Each drive wheel of a mobile robot is sprung, and slides up and down on two upright rods through recirculating ball bushes for 12 mm shafts. We need the rod, 1,200 a year.

Datum is the top face of the foot block. Below it the block has a 12 H7 bore, 25 mm deep; an M6 screw comes up through its floor and reaches 10 mm into the rod. A bridge has its underside 91 mm above the datum, with a 12 mm seat 5 mm deep; its M6 screw reaches 9 mm in from above. Rubber stop rings with 11.6 mm holes are pushed on at both ends of the travel.

Worst load: the wheel hits an edge with 840 N, 35.5 mm outside the plane of the rods, while 90 N drags sideways at the floor, 117 mm below the bush's middle. Two rods share this. Dust, no water.

Balls run directly on this surface, so it must be hard and ground. Hardened shaft is sold to that finish at 12 mm; we only work the ends. The length follows from the seats: 25 + 91 + 5 = 121 mm, so both screws pull the rod against the bottoms of its bores.

Each end has an M6 thread 13 mm deep, 3 mm or more beyond the screw's tip, with 4 mm of drill depth past it for the tap. A 0.5 mm chamfer leads the rod into bores, bushes and rubber rings.

Bending is at most (840 x 35.5 + 90 x 117) / 2 = 20,200 N mm on each rod. Over the tapped end the section modulus is 158 mm³, which gives 128 MPa, modest for shaft steel. Facing, chamfering and tapping are one short lathe program, run once for each end.

The part in FreeCAD (millimetres):

```python
"""Guide rod. z = 0 is its lower end, 25 mm below the datum on the foot block's top face."""

import FreeCAD as App
import Part
from FreeCAD import Vector

LEAD_IN = 0.5
TAP_ROOM = 4
FLOOR_Z = 70
ROD_D = 12
ROD_SEAT = 25
ROD_SPIGOT = 5
ROD_TAP = 13
FIT = 0.02
BUSH_L = 57
STOP_T = 4
BUMP, DROOP = 12, 14
SEAT_SKIM = 0.5
SEAT_Z = FLOOR_Z + SEAT_SKIM
BUSH_Z = SEAT_Z + STOP_T + DROOP
BRIDGE_Z = BUSH_Z + BUSH_L + BUMP + STOP_T
ROD_L = ROD_SEAT + BRIDGE_Z - SEAT_Z + ROD_SPIGOT


def disc(d, z0, z1):
    return Part.makeCylinder(d / 2, abs(z1 - z0), Vector(0, 0, min(z0, z1)))


rod = disc(ROD_D - FIT, 0, ROD_L)
rod = rod.makeChamfer(LEAD_IN, [e for e in rod.Edges if isinstance(e.Curve, Part.Circle)])
for end, way in ((0, 1), (ROD_L, -1)):
    rod = rod.cut(disc(6, end, end + way * ROD_TAP))
    rod = rod.cut(disc(5, end, end + way * (ROD_TAP + TAP_ROOM)))

result = rod
Part.show(result)
```
